- One corner bearing of a steel cabinet door that swings 112°.
- Datum: the door's pivot axis; x toward the post, y rearward.
- Pin: 4 mm, 10 mm long, held by this part; it enters a 4.3 mm hole in the door's 1.2 mm flange.
- The post's side face is at x 11.
- The frame bar above or below has an 8 mm slot along x, centred at y 12, which takes M6 nuts.
- The door's face is at y -8, and its flange ends at y 6.
- Door and opening differ by 7 mm in height, shared by the top and bottom parts and the play.
- Load: a door of about 2.2 kg, centred 195 mm from the pivot. The lower part carries its weight.
- 400 a year, for left and right, top and bottom.

Only 7 mm of height is free for two bearings. A flat 3 mm plate at top and bottom leaves 1 mm of play. Mild steel, laser-cut to 47 × 31 mm, is stiff enough: the door's weight pulls the pins sideways with only about 22 × 195 / 513 = 8 N.

The pin's hole is reamed to 3.97 mm for a press fit, since a laser-cut hole would not hold it reliably. One 6.6 mm hole takes an M6 screw into the bar's slot. It sits at y 12, so the 10.5 mm head clears the door's flange by 0.75 mm.

A single screw would let the plate turn. Its end therefore bears against the post, which also places the pivot along x. The plate is flat and can be turned over, so one part serves all four corners.

CAD program (CadQuery, mm):

```python
"""Pivot plate. Lies in the gap above or below a door, with its end against the post."""

import cadquery as cq

CLEARANCE = {3: 3.4, 4: 4.5, 5: 5.5, 6: 6.6, 8: 9, 12: 13}
PRESS = -0.03
WIDTH = 900
BAR = 40
HALF = BAR / 2
FRONT_Y = HALF
CROSS_L = WIDTH - 2 * BAR
PIVOT_X = 399
PIVOT_Y = 8
PIVOT_T = 3

PIVOT_BOLT = (-24, FRONT_Y - PIVOT_Y)
PIVOT_HOLE = (0, 0)

x0, x1 = -36, CROSS_L / 2 - PIVOT_X
y0, y1 = 1 - PIVOT_Y, 24

plate = (
    cq.Workplane("XY")
    .box(x1 - x0, y1 - y0, PIVOT_T)
    .translate(((x0 + x1) / 2, (y0 + y1) / 2, 0))
    .edges("|Z")
    .fillet(2)
    .faces(">Z")
    .workplane(origin=(0, 0, 0))
    .pushPoints([PIVOT_BOLT])
    .hole(CLEARANCE[6])
    .faces(">Z")
    .workplane(origin=(0, 0, 0))
    .pushPoints([PIVOT_HOLE])
    .hole(4 + PRESS)
)

result = plate
```
